A cable chain follows a measuring carriage and has to be towed by it. This arm links the two.

Datum: the carriage's middle; y to the rear, z up from the crossbeam's top.

- Carriage top: flat at z 65, ending at y 215, with two M8 threads at x ±20, y 160.
- Chain's end: 90 wide, centred at y 475, upper face at z 315, with two M6 threads at x 0, y 436 and 514.
- A cable trough lies between them from y 330, up to z 160.
- Load: the hanging part of the filled chain, about 2 m at 3 kg/m. Allow 100 N downward, and the same along x.
- The arm leaves the rear cover through a slot, x -55 to 215, open up to z 335.
- Indoors. 12 a year.

The chain's end is 250 mm higher than the carriage top and 315 mm behind the screws, with a trough in between. A strip bent twice into a Z gets there: a foot on the carriage, an upright just inside the carriage's rear edge, and an arm across above the trough.

Steel 8 mm thick and 70 wide is stiff enough. The chain's 100 N acts 269 mm behind the upright, which makes 27 N m on 747 mm³, or 36 MPa. The same pull along x twists the upright with 27 N m, which gives about 19 MPa.

The arm's upper face is at z 323, which leaves 12 mm under the slot's edge. Two M8 and two M6 screws hold it. It is laser-cut, bent to a 10 mm inner radius, drilled and zinc-plated. That needs no tool of its own, where a milled bracket would waste most of its block.

The model, in CadQuery:

```python
"""Y tow arm."""

import cadquery as cq

SIDES = (-1, 1)
BOX_T = 25
BOX_GAP = 40
BOX_TOP = BOX_GAP + BOX_T
CHAIN_W = 90
CHAIN_H = 50
CHAIN_R = 100
CHAIN_TOP = 2 * CHAIN_R + CHAIN_H
TROUGH_T = 5
Y_TROUGH_Y = 430
Y_TROUGH_Z = 60
TOW_T = 8
TOW_R = 10

CLEARANCE = {3: 3.4, 4: 4.5, 5: 5.5, 6: 6.6, 8: 9, 10: 11, 12: 13.5, 16: 17.5}

Y_CHAIN_Y = Y_TROUGH_Y + 45
Y_TOW_SCREWS = [(x * 20, 160) for x in SIDES]
CHAIN_TOW_SCREWS = [(0, Y_CHAIN_Y + y * (CHAIN_W / 2 - 6)) for y in SIDES]

z = Y_TROUGH_Z + TROUGH_T + CHAIN_TOP
start, web, end = 140, 210, Y_CHAIN_Y + 55
outer_r = TOW_R + TOW_T

# The section of the bent sheet, extruded across its width
arm = (
    cq.Workplane("YZ")
    .moveTo(start, BOX_TOP)
    .lineTo(web - outer_r, BOX_TOP)
    .tangentArcPoint((web, BOX_TOP + outer_r), relative=False)
    .lineTo(web, z - TOW_R)
    .tangentArcPoint((web + TOW_R, z), relative=False)
    .lineTo(end, z)
    .lineTo(end, z + TOW_T)
    .lineTo(web + TOW_R, z + TOW_T)
    .tangentArcPoint((web - TOW_T, z - TOW_R), relative=False)
    .lineTo(web - TOW_T, BOX_TOP + outer_r)
    .tangentArcPoint((web - outer_r, BOX_TOP + TOW_T), relative=False)
    .lineTo(start, BOX_TOP + TOW_T)
    .close()
    .extrude(35, both=True)
)

# Screw holes in the lower and upper flanges
arm = arm.cut(
    cq.Workplane("XY", origin=(0, 0, BOX_TOP - 0.5))
    .pushPoints(Y_TOW_SCREWS)
    .circle(CLEARANCE[8] / 2)
    .extrude(TOW_T + 1)
)
arm = arm.cut(
    cq.Workplane("XY", origin=(0, 0, z - 0.5))
    .pushPoints(CHAIN_TOW_SCREWS)
    .circle(CLEARANCE[6] / 2)
    .extrude(TOW_T + 1)
)

result = arm
```
